The rotor shaft of a small toy quadcopter runs upright in two bronze bushes of 1.5 mm bore and 2 mm length. Measure from the lower bush's outer face, upward, in mm; the upper bush's outer face is at 16.5.

Below, a plastic gear is pressed on. Its hub's top is at −0.35, and its 1.32 bore ends blind at −4.7. Above, a plastic collar starts at 16.55. Its bore is 1.42 as far as 19, then 1.32, and ends blind at 23.3. The gear goes on first, and the shaft is then passed up through both bushes before the collar is pressed on.

It turns at up to 7,500 rpm and carries 6 mN m when the propeller is blocked. In a crash the propeller's hub takes 10 N sideways at 36. We use 400,000 shafts a year.

The sideways blow sizes this shaft. It acts 19.5 mm above the upper bush, so the bending moment is 195 N mm. At 1.46 mm diameter that gives 195 / 0.306 = 640 MPa. Annealed stainless would stay bent; 420 steel hardened to about 50 HRC yields near 1,400 MPa.

The two blind bores fix the length at 28 mm. The journal is ground to 1.46 mm, which leaves 0.04 mm in the bushes. It runs on 2.2 mm past the upper bush into the collar, so the highest bending falls on the full diameter.

Both ends are reduced to 1.4 mm and knurled to hold the plastic hubs against turning. They are thinner than the journal, so that the upper knurl still passes the bushes.

The blanks are cut from wire and their ends formed cold. They are then hardened, ground centreless and ground to length, since the length sets the end play.

CAD program (CadQuery, mm):

```python
"""Rotor shaft, upright along z; z = 0 lies 19.3 mm below the lower bush's outer face."""

import cadquery as cq

SHAFT_D = 1.46
SHAFT_END_D = 1.4
SHAFT_Z = 14.6
SHAFT_L = 28
KNURL_LOW = 3.8
JOURNAL_TOP = 38


def shaft_profile(journal=SHAFT_D, stock=0.0):
    """Radius and height. Both ends are knurled, and thin enough to pass the bushes; the knurls are drawn plain."""
    end, foot, top = SHAFT_END_D / 2, SHAFT_Z - stock, SHAFT_Z + SHAFT_L + stock
    return [(0, foot), (end - 0.2, foot), (end, SHAFT_Z + 0.3), (end, SHAFT_Z + KNURL_LOW + 0.6), (journal / 2, SHAFT_Z + KNURL_LOW + 0.8),
            (journal / 2, JOURNAL_TOP), (end, JOURNAL_TOP + 0.2), (end, SHAFT_Z + SHAFT_L - 0.3), (end - 0.2, top), (0, top)]


shaft = cq.Workplane("XZ").polyline(shaft_profile()).close().revolve(360, (0, 0, 0), (0, 1, 0))

result = shaft
```
